- Insulating layer between porous cement and the earthed aluminium case of a braking resistor. One lies against the roof, one on the base plate.
- Must stop any crack in the cement from leading straight to metal. 760 V in service, 2,500 V AC in test.
- Roof inside: 148 x 40 mm, with a 2.5 mm radius down to the walls. Ten ribs at 3.8 mm pitch leave hollows in it, 0.4 mm deep, about 2.1 mm wide and 134 mm long, the outermost centred 17.1 mm from the centreline; silicone fills them. Base plate: flat for 37.7 mm of width.
- Nearest live metal to the roof: a rounded edge of 1.96 mm radius, centred 12.5 mm from the centreline and 5.1 mm below the roof. Play in the spacers lets the element lie up to 0.8 mm off centre. Any path round the liner is to be about 5.5 mm or more.
- Passes heat; the roof reaches about 160 °C.
- Bedded in silicone against the metal.
- 100,000 a year.

Mica keeps its insulation at this temperature and can be thin, which matters because most of the heat for the case crosses it. I use silicone-bonded sheet, 0.3 mm thick, cut on a steel-rule die. The outline is a plain rectangle with 4 mm corners.

The length of 143 mm is the flat part of the roof. The flat is only 35 mm wide. Beside the live edge the outermost hollows reach past it, so a liner of that width would already leave a path of 5.6 mm round its edge. At 36 mm the path is 5.7 mm, and it is still 5.6 mm if the liner lies 0.5 mm off centre. The extra 0.5 mm on each side lies over these hollows. Only past their ends does it lie over the start of the radius, where the roof has dropped by just 0.05 mm, and the silicone takes that up.

The same piece fits the flat of the base plate, so one die serves both places.

The side walls have no liner. There 5.5 mm of cement alone parts the live edge from the case, which is as long as the path asked for round the liner.

These figures hold with the element in the middle. If it lies 0.8 mm to one side, only 4.7 mm of cement is left at that wall (20 - 13.3 - 1.96), and the path round the liner is 5.1 mm. Both are too short, and the liner cannot mend it. The core must become 1.6 mm narrower, 26.4 mm instead of 28 mm, with bands and spacers to suit and 214 turns instead of 203 for the same 750 ohm. Then the live edge comes no nearer to the wall than 5.5 mm, and the path round the liner is 5.7 mm, even with the element to one side.

CAD program (CadQuery, mm):

```python
"""Liner. Mica between the cement and the roof or base plate: a crack or pore from live metal must go round it to reach them."""

import cadquery as cq

MICA, MICA_SIZE, MICA_R = 0.3, (143, 36), 4

liner = (
    cq.Workplane("XY")
    .rect(*MICA_SIZE)
    .extrude(MICA)
    .edges("|Z")
    .fillet(MICA_R)
)

result = liner
```
